The passenger in this aircraft has a stop button that cuts every rotor. It must be easy to find and hard to hit by accident. Design the part that holds and shields it.

It goes into the rear wall of the roof box, a 3 mm sheet whose flat area is 82 mm wide and 50 mm high. The wall has a central opening of 56 x 38 mm with 6 mm corners, and M3 threads at mid-height, 34 mm either side of the centre. Behind the wall there are 75 mm to the nearest circuit board.

The button needs a 22.5 mm hole and is held by a nut from behind. Its mushroom head is 29 mm across and stands 26 mm above its seat; its body reaches 34 mm behind the front of the seat. The load is a firm push by hand. Only 20 a year.

To protect the button I sink it in a well rather than put a flap over it, which a frightened passenger would have to open first.

The well's floor lies 30 mm below the rim, so the head ends 4 mm under it. Inside, the well is 51 x 33 mm. That leaves 11 mm at each side of the head for fingers, but only 2 mm above and below. The button's body ends about 59 mm behind the wall, within the 75 mm available.

A deep, thin-walled cup with a flange would need a mould in most plastics, and 20 a year won't pay for one. So it is printed in PA12 powder, with 2.2 mm side walls and a 2.5 mm floor. The outside is 0.6 mm smaller than the opening, for the play that printing needs, and its rear edge is chamfered to find the way in.

The 80 x 46 mm flange rests on the sheet and passes the push into it. Two 3.6 mm holes take the M3 screws.

CAD program (CadQuery, mm):

```python
"""Stop guard. A well that keeps the stop button below its rim, out of the way of a chance knock"""

import cadquery as cq

ARM = (50, 50, 3)
MOUTH = 0.8
BOX_REAR_Y = 41
STOP_WELL = (56, 38, 30)
STOP_WALL = 2.5
STOP_HOLE = 22.5
STOP_SCREWS = (-34, 34)

(wide, high, deep), play = STOP_WELL, 0.6

flange = (
    cq.Workplane("XY")
    .rect(2 * BOX_REAR_Y - 2, ARM[1] - 4)
    .extrude(STOP_WALL)
    .edges("|Z")
    .fillet(6)
)
well = (
    cq.Workplane("XY")
    .rect(wide - play, high - play)
    .extrude(-deep)
    .edges("|Z")
    .fillet(6)
    .faces("<Z")
    .edges()
    .chamfer(MOUTH)
)
top = cq.Workplane("XY", origin=(0, 0, STOP_WALL))
pocket = (
    top.rect(wide - 2 * STOP_WALL, high - 2 * STOP_WALL)
    .extrude(-deep)
    .edges("|Z")
    .fillet(4)
)

result = (
    flange.union(well)
    .cut(pocket)
    .copyWorkplane(top)
    .pushPoints([(0, 0)])
    .hole(STOP_HOLE)
    .copyWorkplane(top)
    .pushPoints([(y, 0) for y in STOP_SCREWS])
    .hole(2 * 1.8)
)
```
